Please design the front end plate of a small servomotor, 300 a year. All stations run rearward from its mounting face.

- Ahead: a plate with a 70 mm H6 bore, 3 mm of it free for a pilot, and four M8 screws on a 140 mm circle.
- Behind, at 7 mm: a 110 mm square shell with a 96 mm bore, drawn up by four M4 screws on a 113 mm circle that come from the rear. A sealing ring lies in the shell's end, out to 100.2 mm.
- A 20 x 42 x 12 bearing with clearance C4, front face at 6 mm, locates the rotor both ways.
- A 20 x 35 x 7 shaft seal, to be changed from the front.
- The rotor starts at 23.6 mm, and the winding, which starts at 15 mm, leaves a 61 mm bore free around the shaft.

The plate takes 9 N m of motor reaction and runs hot, near 100 °C. The air gap is only 0.5 mm, so the bearing must run true to the shell.

The bearing has to be true to the shell, so its seat and the 95.99 mm rear spigot are turned in one chucking, from a square slab of 6061. The slab becomes a 120 mm square plate, 7 mm thick, which leaves room for the M8 holes outside the shell.

The bearing sits in a 52 mm hub that reaches back to 23 mm, inside the winding. A 1.5 mm web stops the bearing in front and a circlip groove holds it behind, with 3.75 mm of wall left over the groove. The seal has its own 35 mm bore ahead of the web, open to the front.

The seat is 0.025 mm tight. Aluminium outgrows the steel ring by 0.025 mm in about 50 K, so retaining compound holds it when hot. The M4 holes are tapped in the plate itself, so no nuts are needed in front.

The model, in build123d:

```python
"""Motor flange."""

import math
from build123d import *

LEAD_IN = 0.5  # chamfer of bores, spigots and shaft ends
EDGE_BREAK = 0.4  # chamfer along the seams
PILOT_PLAY = 0.01  # off the front pilot and the rear spigot, H6/h5
HOUSING_GRIP = 0.025  # outer rings in aluminium, N6: tight to 65 C; retaining compound holds them beyond, with under 4 MPa at 100 C
UNDERCUT_R = 0.5
CLEARANCE = {2: 2.4, 3: 3.4, 4: 4.5, 5: 5.5, 8: 9}
BEARINGS = {6003: (17, 35, 10), 6004: (20, 42, 12), 6805: (25, 37, 7), 7005: (25, 47, 12)}  # bore, outside, width
BORE_CLIPS = {42: (44.5, 5.9, 4.1), 47: (49.5, 6.4, 4.4)}  # DIN 472: groove, lug, width
BORE_CLIP_SLOT = 1.85
FLANGE_SQUARE, FLANGE_CORNERS, FLANGE_T = 120, 162, 7
BOLT_CIRCLE = 140  # four M8
PILOT_D, PILOT_H = 70, 3  # it enters the bore of the plate ahead
TIE_CIRCLE = 113
FRONT_BORE, FRONT_OD, FRONT_W = BEARINGS[6004]
MOTOR_SEAL_OD, MOTOR_WEB_D, MOTOR_WEB_T = 35, 31, 1.5  # the seal is changed from the front
FRONT_BEARING_AT, FRONT_HUB_D, FRONT_HUB_END = 6, 52, 23
FRONT_SPIGOT_D, FRONT_SPIGOT_H = 96, 3


def steps(start, *lengths):
    """A stepped contour from z = start through (diameter, end) pairs, with a lead-in at both ends."""
    corners = []
    for d, end in lengths:
        corners += [(d, start), (d, end)]
        start = end
    return [(*corners[0], LEAD_IN), *corners[1:-1], (*corners[-1], LEAD_IN)]


def eased(contour, *corners, by=LEAD_IN):
    """The contour with a chamfer at the corners that have these numbers."""
    return [(*c[:2], by) if i in corners or i - len(contour) in corners else c for i, c in enumerate(contour)]


def chamfered(corners):
    """(radius, z) points round a closed contour, with its chamfers drawn out."""
    ring, points = [Vector(c[0] / 2, c[1]) for c in corners], []
    for i, corner in enumerate(corners):
        if len(corner) > 2 and corner[2]:
            points += [ring[i] + (ring[k % len(ring)] - ring[i]).normalized() * corner[2] for k in (i - 1, i + 1)]
        else:
            points.append(ring[i])
    return [(p.X, p.Y) for p in points]


def half_section(outside, bore=None, relieved=()):
    """The sketch that is revolved about Z."""
    bore = bore or [(0, outside[0][1]), (0, outside[-1][1])]
    with BuildSketch(Plane.XZ, mode=Mode.PRIVATE) as section:
        Polygon(*chamfered(outside + bore[::-1]), align=None)
        for d, z in relieved:
            with Locations((d / 2 + 2 * UNDERCUT_R, z)):
                SlotOverall(4 * UNDERCUT_R, 2 * UNDERCUT_R, mode=Mode.SUBTRACT)
    return section.sketch


FLANGE_OUTSIDE = steps(-PILOT_H, (PILOT_D - PILOT_PLAY, 0), (FLANGE_CORNERS, FLANGE_T), (FRONT_SPIGOT_D - PILOT_PLAY, FLANGE_T + FRONT_SPIGOT_H), (FRONT_HUB_D, FRONT_HUB_END))
FLANGE_OUTSIDE = eased(FLANGE_OUTSIDE, 5)
FLANGE_BORE = steps(-PILOT_H, (MOTOR_SEAL_OD, FRONT_BEARING_AT - MOTOR_WEB_T), (MOTOR_WEB_D, FRONT_BEARING_AT), (FRONT_OD - HOUSING_GRIP, FRONT_HUB_END))
FLANGE_GROOVE = (BORE_CLIPS[FRONT_OD][0], FRONT_BEARING_AT + FRONT_W, BORE_CLIP_SLOT)  # diameter, z, width


def polar(r, angle):
    return r * math.cos(math.radians(angle)), r * math.sin(math.radians(angle))


def corners(circle):
    """Four places on the diagonals."""
    return [polar(circle / 2, 45 + 90 * k) for k in range(4)]


def groove_section(groove, to_d):
    """A circlip's groove, from its floor to the diameter to_d."""
    d, z, width = groove
    return half_section([(max(d, to_d), z), (max(d, to_d), z + width)], [(min(d, to_d), z), (min(d, to_d), z + width)])


def outer_edges(part, z):
    """The rim of the largest flat face at that height."""
    return max((f for f in part.faces().filter_by(Plane.XY) if abs(f.center().Z - z) < 1e-4), key=lambda f: f.area).outer_wire().edges()


with BuildPart() as flange:
    revolve(half_section(FLANGE_OUTSIDE, FLANGE_BORE), Axis.Z)
    revolve(groove_section(FLANGE_GROOVE, MOTOR_SEAL_OD), Axis.Z, mode=Mode.SUBTRACT)
    Box(FLANGE_SQUARE, FLANGE_SQUARE, FLANGE_SQUARE, mode=Mode.INTERSECT)
    chamfer(outer_edges(flange, 0) + outer_edges(flange, FLANGE_T), EDGE_BREAK)
    with Locations(*corners(BOLT_CIRCLE)):
        Hole(CLEARANCE[8] / 2)
    with Locations(*corners(TIE_CIRCLE)):
        Hole(4 / 2)

result = flange.part
```
